- Takes the last gear mesh of a steering servo and turns the horn, 90 degrees each way.
- Heights from the underside of its toothed rim.
- Driving pinion: 9 teeth, module 0.4, 20 degrees, shift +0.4, from -0.4 to 5.8; centre distance 10.2; ratio 42:9.
- Lower bearing 6 x 13 x 3.5, from 0 to 3.5, its bore on a fixed boss. Upper bearing 6 x 10 x 2.5, from 7.9 to 10.4. O-ring 5.8 x 0.8 above that.
- Another wheel sweeps within 3.55 of the axis between 5.8 and 7.6. The housing's radius is 8.95.
- A sensor spindle hangs from a face at 3.8, with a 2.95 x 2.5 spigot.
- Horn: 25-tooth spline, 5.9 across, socket 4 deep, M3 screw; the housing ends at 11.6.
- 2.94 N m at stall; the spline stands in water and grit.
- 3,000 a year, one each.

One piece of 16MnCr5 carries the torque from teeth to horn with no joint to work loose. At the spline root, 5.25 mm across round the M3 thread, 2.94 N m gives 116 MPa of shear.

The wheel has 42 teeth at module 0.4, shifted -0.4 to suit the pinion, and a tip circle of 17.28 mm. That clears the housing by 0.31 mm. The lower bearing presses into its underside, which leaves 1.2 mm of rim under the tooth roots. A relief 0.3 mm deep keeps the web off the bearing's inner ring.

Above the wheel a 6.6 mm hub forms the upper bearing's shoulder and passes the neighbouring wheel with 0.25 mm to spare. The shaft is 5.99 mm, so the upper bearing slides on by hand. The spline rises to 15.8, 4.2 mm clear of the housing.

Only the wheel is case hardened, so the horn thread stays tough. Nickel plating protects the exposed spline.

The model, in FreeCAD:

```python
"""Output gear. Heights here count from the underside of the servo, which puts the underside of the toothed rim at 18.6."""

import math

import FreeCAD as App
import Part
from FreeCAD import Vector

LEAD_IN = 0.2


class Gear:
    """Involute spur teeth; bottom and top are their heights in the servo; topping blunts the tips, in modules; backlash comes off each tooth."""

    def __init__(self, module, teeth, shift, bottom, top, topping=0, backlash=0.01):
        self.module = module
        self.teeth = teeth
        self.shift = shift
        self.bottom = bottom
        self.top = top
        self.topping = topping
        self.backlash = backlash

    @property
    def tip_d(self):
        return self.module * (self.teeth + 2 + 2 * (self.shift - self.topping))

    @property
    def root_d(self):
        return self.module * (self.teeth - 2.5 + 2 * self.shift)

    @property
    def base_d(self):
        return self.module * self.teeth * math.cos(math.radians(PRESSURE_ANGLE))

    @property
    def face(self):
        return self.top - self.bottom


class Bearing:
    """An open ball bearing."""

    def __init__(self, bore, outside, width):
        self.bore = bore
        self.outside = outside
        self.width = width


PRESSURE_ANGLE = 20
SHIFT = 0.4
OUTPUT_WHEEL = Gear(0.4, 42, -SHIFT, 18.6, 24.1)
OUTPUT_CHAMFER = 0.2
SPLINE_TEETH, SPLINE_D, SPLINE_ROOT_D, SPLINE_LAND = 25, 5.9, 5.25, 0.12  # 25T servo horn spline, 90 degree vees
SPLINE_Z, TOP_Z = 30, 34.4
SPLINE_CHAMFER, HUB_D, HUB_R = 0.4, 6.6, 0.4
HORN_THREAD_D, HORN_THREAD_DEPTH, HORN_SINK_D = 3, 5, 3.3  # M3 horn screw
HORN_CORE_D, HORN_CORE_DEPTH = 2.5, 6.5
UPPER, UPPER_Z = Bearing(6, 10, 2.5), 26.5  # MR106
LOWER, LOWER_Z = Bearing(6, 13, 3.5), OUTPUT_WHEEL.bottom  # 618/6
BEARING_PRESS = 0.01
BEARING_PLAY = 0.01
RACE_RELIEF_D, RACE_RELIEF_H = 11.6, 0.3
CARRIER_SPIGOT_D = 3
CARRIER_SEAT_Z = LOWER_Z + LOWER.width + RACE_RELIEF_H
CARRIER_HOLE_DEPTH = 3.5


def polar(radius, angle, z):
    return Vector(radius * math.cos(math.radians(angle)), radius * math.sin(math.radians(angle)), z)


def half_tooth(gear, radius):
    """Half the angle that a tooth takes up at that radius."""
    angle = math.radians(PRESSURE_ANGLE)
    roll = math.acos(min(1, gear.base_d / 2 / radius))
    at_pitch = (math.pi / 2 + 2 * gear.shift * math.tan(angle) - gear.backlash / gear.module) / gear.teeth
    return math.degrees(at_pitch + math.tan(angle) - angle - math.tan(roll) + roll)


def teeth(gear):
    """The gear's outline, with a tooth on +x."""
    tip, root, pitch = gear.tip_d / 2, gear.root_d / 2, 360 / gear.teeth
    base = max(root, gear.base_d / 2)
    middle = base + 0.4 * (tip - base)

    def on(radius, side, tooth):
        return polar(radius, tooth * pitch + side * half_tooth(gear, radius), gear.bottom)

    outline = []
    for k in range(gear.teeth):
        if base > root:
            outline.append(Part.LineSegment(on(root, -1, k), on(base, -1, k)))
        outline.append(Part.Arc(on(base, -1, k), on(middle, -1, k), on(tip, -1, k)))
        outline.append(Part.Arc(on(tip, -1, k), on(tip, 0, k), on(tip, 1, k)))
        outline.append(Part.Arc(on(tip, 1, k), on(middle, 1, k), on(base, 1, k)))
        if base > root:
            outline.append(Part.LineSegment(on(base, 1, k), on(root, 1, k)))
        outline.append(Part.Arc(on(root, 1, k), polar(root, (k + 0.5) * pitch, gear.bottom), on(root, -1, k + 1)))
    return Part.Face(Part.Wire([curve.toShape() for curve in outline]))


def rim_chamfer(d, z, size, way=1):
    """The ring that a turned chamfer takes off the top (way 1) or bottom (way -1) of a toothed rim."""
    corners = [
        Vector(d / 2 - size, 0, z),
        Vector(d / 2 + size, 0, z - 2 * size * way),
        Vector(d / 2 + size, 0, z),
    ]
    section = Part.Face(Part.makePolygon(corners + corners[:1]))
    return section.revolve(Vector(0, 0, 0), Vector(0, 0, 1), 360)


def spline_corners():
    pitch, land = 360 / SPLINE_TEETH, math.degrees(SPLINE_LAND / SPLINE_D)
    tooth = [(SPLINE_ROOT_D, 0), (SPLINE_D, pitch / 2 - land), (SPLINE_D, pitch / 2 + land)]
    return [polar(d / 2, k * pitch + angle, SPLINE_Z) for k in range(SPLINE_TEETH) for d, angle in tooth]


gear = teeth(OUTPUT_WHEEL).extrude(Vector(0, 0, OUTPUT_WHEEL.face))
gear = gear.cut(rim_chamfer(OUTPUT_WHEEL.tip_d, OUTPUT_WHEEL.top, OUTPUT_CHAMFER))

wheel_top = Vector(0, 0, OUTPUT_WHEEL.top)
hub = Part.makeCylinder(HUB_D / 2, UPPER_Z - OUTPUT_WHEEL.top, wheel_top)
shaft = Part.makeCylinder((UPPER.bore - BEARING_PLAY) / 2, SPLINE_Z - OUTPUT_WHEEL.top, wheel_top)
gear = gear.fuse(hub.fuse(shaft)).removeSplitter()
hub_foot = max(
    [e for e in gear.Edges if abs(e.CenterOfMass.z - OUTPUT_WHEEL.top) < 1e-4],
    key=lambda e: e.Length,
)
gear = gear.makeFillet(HUB_R, [hub_foot])

corners = spline_corners()
spline = Part.Face(Part.makePolygon(corners + corners[:1])).extrude(Vector(0, 0, TOP_Z - SPLINE_Z))
spline = spline.cut(rim_chamfer(SPLINE_D, TOP_Z, SPLINE_CHAMFER))
gear = gear.fuse(spline).removeSplitter()

sink_depth = (HORN_SINK_D - HORN_CORE_D) / 2
cutters = [
    Part.makeCylinder(HORN_THREAD_D / 2, HORN_THREAD_DEPTH, Vector(0, 0, TOP_Z - HORN_THREAD_DEPTH)),
    Part.makeCylinder(HORN_CORE_D / 2, HORN_CORE_DEPTH, Vector(0, 0, TOP_Z - HORN_CORE_DEPTH)),
    Part.makeCone(HORN_CORE_D / 2, HORN_SINK_D / 2, sink_depth, Vector(0, 0, TOP_Z - sink_depth)),
    # Seats for the lower bearing and the magnet carrier
    Part.makeCylinder((LOWER.outside - BEARING_PRESS) / 2, LOWER.width, Vector(0, 0, LOWER_Z)),
    Part.makeCone(LOWER.outside / 2 + LEAD_IN, LOWER.outside / 2, LEAD_IN, Vector(0, 0, LOWER_Z)),
    Part.makeCylinder(RACE_RELIEF_D / 2, CARRIER_SEAT_Z - LOWER_Z, Vector(0, 0, LOWER_Z)),
    Part.makeCylinder(CARRIER_SPIGOT_D / 2, CARRIER_HOLE_DEPTH, Vector(0, 0, CARRIER_SEAT_Z)),
]
for cutter in cutters:
    gear = gear.cut(cutter)

result = gear.removeSplitter()
Part.show(result)
```
